Behind the front wall of a cave rover, one part has to hold a night camera, a lamp board and a small computer; positions are from the middle of an open 88 x 40 mm window, x to the right seen from outside, y up, depth from the wall's inner face. The camera's board lies 11 mm deep with 2 mm screws at x ±10.5, y −2 and 10.5, and its 16 mm flat cable leaves upward to the computer; the lamp board lies 6.1 mm deep with screws at x ±20, y 37. The computer, 65 x 30 mm with holes 58 x 23 mm apart, stands upright on 3 mm spacers round 61, −4.5, facing the interior, with 2.5 x 10 mm screws, and the wall, 3 mm thick, offers holes for 3 x 10 mm screws at x 51.5 and 70.5, y −34 and 25. Drip and spray come in through the window; there is 37 mm of depth, and one is needed a year.

Spray through an open window should not reach the rest of the electronics, so the carrier is a hood: a box 17.5 mm deep round the window, closed at the back by a 2.5 mm wall. It is printed in PETG on that back, with all bosses upright.

Bosses of 5.4 mm bring each board to its depth, 4 mm high for the camera and 8.9 mm for the lamps. The lamp board sits on a tab above the hood. An 18 x 4 mm opening at the upper edge of the back wall lets the flat cable out. Left open, it lets spray through too: 3.5 mm of its height lie straight behind the open window, and the cable doesn't fill it. So a plug of closed-cell foam, 20 x 5 mm and 5 mm thick, is slit from one end, slipped over the cable and pressed in from behind; the opening squeezes its height by a fifth, which closes it round the cable.

Beside the hood a wing carries the computer. Its holes almost coincide with the wall's screws, so two bars run the full 17.5 mm depth and take both sets from opposite sides. The wall's pilots end 8 mm deep and the computer's begin 11.1 mm deep, so 3 mm of plastic stays between them.

The part in FreeCAD (millimetres):

```python
"""Front carrier. A hood behind the window, with the seats of camera, lamp board and small computer.
The origin is the window's middle on the wall's inner face; z points outward, so depths are negative. WINDOW_Z, CAMERA_Z, LAMP_Z and CARRIER_Z are heights over the ground."""

import FreeCAD as App
import Part
from FreeCAD import Vector

PANEL = 3
WINDOW_W, WINDOW_H, WINDOW_Z = 88, 40, 159
CAMERA_Z = 157
LAMP_Z = 196
CARRIER_X, CARRIER_Z, CARRIER_PITCH = 61, 154.5, (19, 59)  # four screws beside the window
CAMERA_PITCH = (21, 12.5)
PCB = 1.6
CARRIER_DEEP, CARRIER_WALL, CAMERA_BACK, LAMP_BACK = 17.5, 2.5, 11, 6.1
LAMP_SCREW_X = 20
ZERO = (30, 65)
ZERO_PITCH = (23, 58)
SPACER_H = 3
X, Z = Vector(1, 0, 0), Vector(0, 0, 1)


def grid(pitch, centre=(0, 0)):
    return [(centre[0] + i * pitch[0] / 2, centre[1] + j * pitch[1] / 2) for i in (-1, 1) for j in (-1, 1)]


def block(xs, ys, zs):
    return Part.makeBox(xs[1] - xs[0], ys[1] - ys[0], zs[1] - zs[0], Vector(xs[0], ys[0], zs[0]))


def holes(places, d, depth, way=-Z):
    """Holes along the shanks of the screws at these places, to depth under their heads."""
    return [Part.makeCylinder(d / 2, depth, place, way) for place in places]


CARRIER_HOLES = [Vector(x, y, PANEL) for x, y in grid(CARRIER_PITCH, (CARRIER_X, CARRIER_Z - WINDOW_Z))]
ON_CARRIER_CAMERA = Vector(0, CAMERA_Z - WINDOW_Z, -CAMERA_BACK)
CAMERA_HOLES = [Vector(x, y, PCB) for x, y in grid(CAMERA_PITCH, (0, CAMERA_PITCH[1] / 2))]
ON_CARRIER_LAMPS = Vector(0, LAMP_Z - WINDOW_Z, -LAMP_BACK)
LAMP_HOLES = [Vector(k * LAMP_SCREW_X, 0, PCB) for k in (-1, 1)]
ON_CARRIER_ZERO = App.Placement(Vector(CARRIER_X, CARRIER_Z - WINDOW_Z, -CARRIER_DEEP - SPACER_H), App.Rotation(X, 180))
ZERO_HOLES = [Vector(x, y, PCB) for x, y in grid(ZERO_PITCH)]

back, inner = -CARRIER_DEEP, CARRIER_WALL - CARRIER_DEEP
w, h = WINDOW_W / 2 + 0.5, WINDOW_H / 2 + 0.5
wing, ends = (w, CARRIER_X + ZERO[0] / 2 + 1), [CARRIER_Z - WINDOW_Z + k * CARRIER_PITCH[1] / 2 for k in (-1, 1)]
camera, lamps = [ON_CARRIER_CAMERA + p for p in CAMERA_HOLES], [ON_CARRIER_LAMPS + p for p in LAMP_HOLES]

carrier = block((-w - 2, w + 2), (-h - 2, h + 2), (back, 0))
carrier = carrier.cut(block((-w, w), (-h, h), (inner, 0)))

added = [
    block((-LAMP_SCREW_X - 4, LAMP_SCREW_X + 4), (h, LAMP_Z - WINDOW_Z + 4), (back, inner)),
    block(wing, ends, (back, inner)),
]
for y in ends:
    added.append(block(wing, (y - 4, y + 4), (back, 0)))
added.append(block((w, w + 2), ends, (back, 0)))
for screws, top in ((camera, -CAMERA_BACK), (lamps, -LAMP_BACK)):
    for p in screws:
        added.append(Part.makeCylinder(2.7, top - inner, Vector(p.x, p.y, inner)))
carrier = carrier.multiFuse(added).removeSplitter()

removed = holes(camera + lamps, 1.6, 7)
removed.append(block((-9, 9), (h - 4, h), (back, inner)))  # way of the camera's flat cable; a slit foam plug, 20 x 5 x 5, closes it
removed += holes(CARRIER_HOLES, 2.4, 11)
removed += holes([ON_CARRIER_ZERO.multVec(p) for p in ZERO_HOLES], 2, 11, Z)
carrier = carrier.cut(removed).removeSplitter()

result = carrier
Part.show(result)
```
